- Front skin over one chamber of a wafer rinser and dryer. The chamber floats on rubber mounts behind it; the panel is fixed to the frame. 80 a year.
- Datum: the cabinet's middle and the panel's lower seam. The next seam is 530 mm up; the cabinet is 500 wide.
- Frame: M5 threads at x = ±232, 37 and 471 up.
- Door, flush with the panel's face: x from -155 to 151, 104 to 470 up. Its right corners are cut from (46, 104) to (151, 209) and from (151, 397) to (78, 470).
- Two buttons of 30 diameter at x = 161.5, 107 and 158 up.
- A 3 mm hexagon key, which frees the locked door in service, goes in through the gap right of the door at x = 154, 234 up.
- A door switch with its plug lies along the upper cut corner, up to 196 from the point (0, 310) and, square to the 45-degree line through it, up to 31 toward the upper left and 29.5 toward the lower right.
- Nothing that floats may touch the panel; allow 4 mm at door and buttons.
- The fully open door levers on the opening's left edge: 100 N on its handle gives about 2 kN there.
- Splashes of deionised water; wiped weekly.

The panel needs one large opening, and 80 a year don't pay for a mould. I rout it from 10 mm polypropylene sheet, which stands water and wiping.

It is 500 x 529 mm, which leaves a 1 mm seam. The doorway follows the door at about 4 to 6 mm, with 6 on the right to let the key in, and a notch in its upper right corner clears the switch and plug by 2.5 to 4 mm. The button holes are 38 mm, 4 mm clear all round.

The strip left of the doorway is 91 mm wide. Taken as a beam of 376 mm with the whole 2 kN at its middle, it sees 2,000 x 376 / 4 over a section modulus of 13,800 mm³, about 14 MPa in its own plane. Polypropylene carries that for a short push.

Four counterbores, 9.5 mm across and 5.5 deep, sink the M5 heads below the face and leave 4.5 mm under them.

The model, in build123d:

```python
"""Chamber panel."""

from build123d import *

def paired(*points):
    """Each point on the left and on the right."""
    return [(side * x, y) for x, y in points for side in SIDES]


SIDES = (-1, 1)
CLEAR = {3: 3.4, 4: 4.5, 5: 5.5, 6: 6.6, 8: 9, 10: 10.5}
SINK_D, SINK = 9.5, 5.5  # counterbore for M5
WIDTH = 500
CHAMBER_H = 530
SKIN = 10
SEAM = 1
PANEL_SCREW_X = 232
CHAMBER_SCREWS = (37, 471)
AXIS_UP = 310  # spin axis, up its panel
DOORWAY = [(-159, -210), (48, -210), (157, -101), (157, 90), (81, 166), (-159, 166)]
BUTTON_X = 161.5
BUTTON_Z = (-152, -203)
BUTTON_HOLE = 38
SWITCH_NOTCH = (-35, 32, 199)
ON, UNDER = (Align.CENTER, Align.CENTER, Align.MIN), (Align.CENTER, Align.CENTER, Align.MAX)


def at(z, points):
    return [Pos(x, y, z) for x, y in points]


def drill(places, d, depth):
    with Locations(*places):
        Cylinder(d / 2, depth, align=UNDER, mode=Mode.SUBTRACT)


def sink_m5(places, depth):
    drill(places, CLEAR[5], depth)
    drill(places, SINK_D, SINK)


def block(w, h, z0, z1, place=Location(), mode=Mode.ADD):
    with Locations(place * Pos(0, 0, z0)):
        Box(w, h, z1 - z0, align=ON, mode=mode)


def front_blank(height, screws, low=SEAM / 2, top=SEAM / 2):
    """A front panel whose lower seam lies on y = 0, with its four sunk screws."""
    block(WIDTH, height - low - top, 0, SKIN, Pos(0, (height + low - top) / 2))
    sink_m5(at(SKIN, paired(*[(PANEL_SCREW_X, v) for v in screws])), SKIN)


with BuildPart() as panel:
    front_blank(CHAMBER_H, CHAMBER_SCREWS)
    with BuildSketch(Plane((0, AXIS_UP, 0))) as doorway:
        Polygon(*DOORWAY, align=None)
        fillet(doorway.vertices(), 12)
        start, end, out = SWITCH_NOTCH
        with Locations(Rot(0, 0, -45) * Pos((start + end) / 2, out - 20)):
            RectangleRounded(end - start, 40, 3)
        with Locations(*[(BUTTON_X, z) for z in BUTTON_Z]):
            Circle(BUTTON_HOLE / 2)
    extrude(amount=SKIN, mode=Mode.SUBTRACT)

result = panel.part
```
